- The lower half of a fairing round a drone's motor mount. It comes off to reach the speed controller; it carries no thrust.
- Datum: rotor axis and the underside of the metal motor plate; sizes run down from there.
- Upper half: 104 across, wall 1.5, lower edge 11 down. Its four lugs end 3 down, with 3.4 holes on a 78 circle at 45°.
- M3 screws with 6.9 heads go up through cover and lugs into the plate.
- The controller, 44 x 30, reaches 12 down and needs air. Rain must run out.
- The arm, 42 across, comes in from one side, sloping 5°, and ends 45 from the axis, its centre 6 down. The upper half has a neck round it, about 46 across at the wall.
- 360 a year, outdoors.

The shape is a bowl with a notch for a sloping neck and four deep screw posts. In a mould, posts and notch would need a costly tool; printed in PA12 powder they cost nothing extra. The bowl is then filled and painted.

It is 104 across to match the upper half, with a 1.5 wall, and its floor lies 32 below the plate, which leaves 18.5 under the controller. Its rim stops 0.2 short of the upper half's edge, so the screws pull on the posts and not on the thin rims. The notch clears the neck by 0.3.

The posts are 10 across and rise to the lugs. The screws sink into 7.6 bores and clamp on the last 2.5 of each post, so short M3 screws do and no head stands out below. Four slots in the floor, 3 x 26, let air in and water out.

The part in FreeCAD (millimetres):

```python
"""Pod cover; the pod is the upper half. z = 0 is the floor's outside, 32 below the motor plate's underside, and z runs up. The arm comes in from -x."""

import math
import FreeCAD as App
import Part
from FreeCAD import Vector

M3_CLEAR = 3.4


def way(angle, rise=0):
    a, b = math.radians(angle), math.radians(rise)
    return Vector(math.cos(a) * math.cos(b), math.sin(a) * math.cos(b), math.sin(b))


def ring(radius, count, first=0):
    return [way(first + 360 * k / count) * radius for k in range(count)]


def pos(x, y, z):
    return App.Placement(Vector(x, y, z), App.Rotation())


def tangent_arc(start, end, tangent):
    """Arc from start to end that leaves start along the unit vector tangent."""
    chord = end - start
    side = chord - tangent * chord.dot(tangent)
    center = start + side * (chord.dot(chord) / (2 * side.dot(side)))
    middle = (start + end) * 0.5 - center
    middle.normalize()
    return Part.Arc(start, center + middle * (start - center).Length, end).toShape()


ROTOR_R = 750
JOINT_X = 289
ARM_RISE = 5
ARM_BEND = 300
ARM_STRAIGHT = 100
ARM_RUN = 281.5
ARM_SEAT = 5.5
FAIRING_D = 42
ARM_X = JOINT_X + ARM_SEAT
ARM_KNEE = Vector(ARM_STRAIGHT, 0, ARM_BEND) + way(0, ARM_RISE - 90) * ARM_BEND
KNEE = App.Placement(ARM_KNEE, App.Rotation(Vector(0, 1, 0), 90 - ARM_RISE))  # z runs out along the arm
POD_R = 52
POD_WIDEST = 28
POD_TOP = 53
POD_SPLIT = 21
POD_WALL = 1.5
NECK_BACK, NECK_L, NECK_START_R, NECK_R, COVER_TOP, CHIN_Z = 30, 48, 22.2, 24, POD_SPLIT - 0.2, 13
FORK = pos(ARM_X - ROTOR_R, 0, 0) * KNEE * pos(0, 0, ARM_RUN)  # on the arm's axis, 4 short of its end
NECK = FORK * App.Placement(Vector(0, 0, -NECK_BACK), App.Rotation(Vector(0, 0, 1), 90))
PLATE_Z = 32
LUG_T = 3
POST_END = 2.5
POST_D = 10
FORK_FLANGE = 4
VENTS, VENT = [(x, 0) for x in (-15, -5, 5, 15)], (3, 26)  # they also drain the pod
POD_HOLES = ring(39, 4, 45)


def pod_form(wall, open_below=False):
    """Pod and cover as one round body, or with wall the room in it; open below, the room runs straight on down."""
    top, widest = Vector(POD_R - 4 - wall, 0, POD_TOP - wall), Vector(POD_R - wall, 0, POD_WIDEST)
    if open_below:
        edges = Part.makePolygon([top, Vector(0, 0, top.z), Vector(0, 0, -10), Vector(widest.x, 0, -10), widest]).Edges
    else:
        floor_end = Vector(30, 0, wall)
        edges = Part.makePolygon([top, Vector(0, 0, top.z), Vector(0, 0, wall), floor_end]).Edges
        spline = Part.BSplineCurve()
        spline.interpolate(
            Points=[floor_end, Vector(46 - wall * 0.7, 0, 7 + wall * 0.7), widest],
            InitialTangent=Vector(1, 0, 0),
            FinalTangent=Vector(0, 0, 1),
        )
        edges.append(spline.toShape())
    edges.append(tangent_arc(widest, top, Vector(0, 0, 1)))
    return Part.Face(Part.Wire(edges)).revolve(Vector(0, 0, 0), Vector(0, 0, 1), 360)


def neck(grow):
    start, end = Vector(NECK_START_R + grow, 0, 0), Vector(NECK_R + grow, 0, NECK_L)
    edges = Part.makePolygon([end, Vector(0, 0, NECK_L), Vector(0, 0, 0), start]).Edges
    edges.append(tangent_arc(start, end, Vector(0, 0, 1)))
    body = Part.Face(Part.Wire(edges)).revolve(Vector(0, 0, 0), Vector(0, 0, 1), 360)
    return body.transformed(NECK.toMatrix())


def tube_room(gap):
    room = Part.makeCylinder(FAIRING_D / 2 + gap, NECK_BACK + FORK_FLANGE + 0.5)
    return room.transformed(NECK.toMatrix())


def cover_posts(d, top):
    return Part.makeCompound([Part.makeCylinder(d / 2, top, p) for p in POD_HOLES])


def saddle():
    """What the cover leaves free for the pod's neck and the arm's tip. Below it, the cover's chin runs out to meet the neck."""
    low = Part.makeBox(120, 120, 2 * CHIN_Z, Vector(-60, -60, -CHIN_Z))
    room = pod_form(POD_WALL + 0.3, True).common(low)
    free = neck(0.3).cut(room).fuse(neck(-POD_WALL)).removeSplitter()
    return free.fuse(tube_room(0.3)).removeSplitter()


notch = saddle()
cover = pod_form(0).fuse(neck(0)).removeSplitter()
cover = cover.cut(pod_form(POD_WALL))
cover = cover.cut(notch)
cover = cover.common(Part.makeBox(200, 200, COVER_TOP + 10, Vector(-100, -100, -10)))
cover = cover.fuse(cover_posts(POST_D, PLATE_Z - LUG_T).common(pod_form(POD_WALL / 2))).removeSplitter()
cover = cover.cut(cover_posts(7.6, PLATE_Z - LUG_T - POST_END))
cover = cover.cut(cover_posts(M3_CLEAR, PLATE_Z))
for x, y in VENTS:
    cover = cover.cut(Part.makeBox(*VENT, 10, Vector(x - VENT[0] / 2, y - VENT[1] / 2, -5)))

result = cover.removeSplitter()
Part.show(result)
```
